One front wheel of a welding tractor needs an arm that is also its axle. The datum is the middle of a frame clamp, on the arm's axis.

- The clamp grips through sleeves bored 18.1, on lands from 10 to 51 ahead and behind; the sleeves stand out 2 more.
- The wheel's axis is 187 ahead and 9 higher, level and square to travel.
- Hub and retaining collars, bored for 18, fill the space from 38.6 to 84.4 outward.
- A gearbox begins 114 behind the datum.
- Ahead of the clamp a welding head swings 45 degrees to either side. Its axis runs along the tractor, 75 inward of the datum and 111 higher, and it reaches 123 from that axis.
- The arm must also work drawn 61 forward, held in the front land alone.
- The wheel carries 360 N at worst.
- 200 a year.

Arm and axle can be one piece if I bend a tube, which saves a welded joint at the corner. I use 18 x 3 precision tube in mild steel.

It runs straight through the clamp, from 97 behind the datum to about 63 ahead, clear of the front sleeve. There it bends by 8 degrees, outward and up, to gain the 9 mm of height and 14 mm of width. The width keeps the rising arm 125 from the head's axis, 2 clear of its swing; straight up it would come within 118 and be struck. A second bend of about 83 degrees turns it square to travel. Both have a radius of 27, one and a half diameters. The second bend ends 38.1 outward, just before the inner collar, and the tube ends at 85.

Drawn forward, the wheel is 197 ahead of the clamp's edge: 360 x 197 = 71 N m, on a section modulus of 460 mm³, is 154 MPa. With torsion it is about 160, under the 235 yield.

CAD program (OpenSCAD, mm):

```openscad
// Near tube. The origin is its rear end, 97 behind the middle of the clamp; forward is -x, outward -y.

$fn = 96;

FRONT_D = 116;
WHEELBASE = 334;
TUBE_D = 18;
TUBE_WALL = 3;
TUBE_Y = 75;
TUBE_Z = 49;
TUBE_BEND_R = 27;
TUBE_KINK = -212;
TUBE_SPLAY = 14;
TUBE_END = 160;
TUBE_START = -50;

side = -1;

// From the rear end, through the clamp, out and up to the wheel.
run = TUBE_START + WHEELBASE;
rise = FRONT_D / 2 - TUBE_Z;
tube_path = [
    [0, 0, 0],
    [TUBE_KINK - TUBE_START, 0, 0],
    [-run, side * TUBE_SPLAY, rise],
    [-run, side * (TUBE_END - TUBE_Y), rise]
];

function unit(v) = v / norm(v);

// Vector v turned by angle a about the unit axis k.
function turn(v, k, a) =
    v * cos(a) + cross(k, v) * sin(a) + k * (k * v) * (1 - cos(a));

// Stations round the corner b between a and c. Each is [centre, x axis, y axis] of a section.
function bend(a, b, c, r, ex, ey) =
    let (
        u = unit(b - a),
        v = unit(c - b),
        k = unit(cross(u, v)),
        angle = acos(u * v),
        start = b - u * r * tan(angle / 2),
        centre = start + r * cross(k, u),
        steps = ceil($fn * angle / 360)
    )
    [for (i = [0 : steps])
        let (t = angle * i / steps)
        [centre + turn(start - centre, k, t), turn(ex, k, t), turn(ey, k, t)]];

function ring(s, r) =
    [for (j = [0 : $fn - 1])
        let (t = 360 * j / $fn)
        s[0] + r * (cos(t) * s[1] + sin(t) * s[2])];

// Skin that runs out along the outside and back along the bore.
module pipe(stations, r, wall) {
    n = len(stations);
    rings = concat(
        [for (i = [0 : n - 1]) ring(stations[i], r)],
        [for (i = [n - 1 : -1 : 0]) ring(stations[i], r - wall)]
    );
    m = len(rings);
    polyhedron(
        points = [for (loop = rings) for (p = loop) p],
        faces = [for (i = [0 : m - 1]) for (j = [0 : $fn - 1])
            let (i2 = (i + 1) % m, j2 = (j + 1) % $fn)
            [i * $fn + j, i2 * $fn + j, i2 * $fn + j2, i * $fn + j2]],
        convexity = 6
    );
}

rear = [tube_path[0], [0, 0, 1], [0, 1, 0]];
kink = bend(tube_path[0], tube_path[1], tube_path[2], TUBE_BEND_R, rear[1], rear[2]);
mid = kink[len(kink) - 1];
elbow = bend(tube_path[1], tube_path[2], tube_path[3], TUBE_BEND_R, mid[1], mid[2]);
last = elbow[len(elbow) - 1];

pipe(
    concat([rear], kink, elbow, [[tube_path[3], last[1], last[2]]]),
    TUBE_D / 2,
    TUBE_WALL
);
```
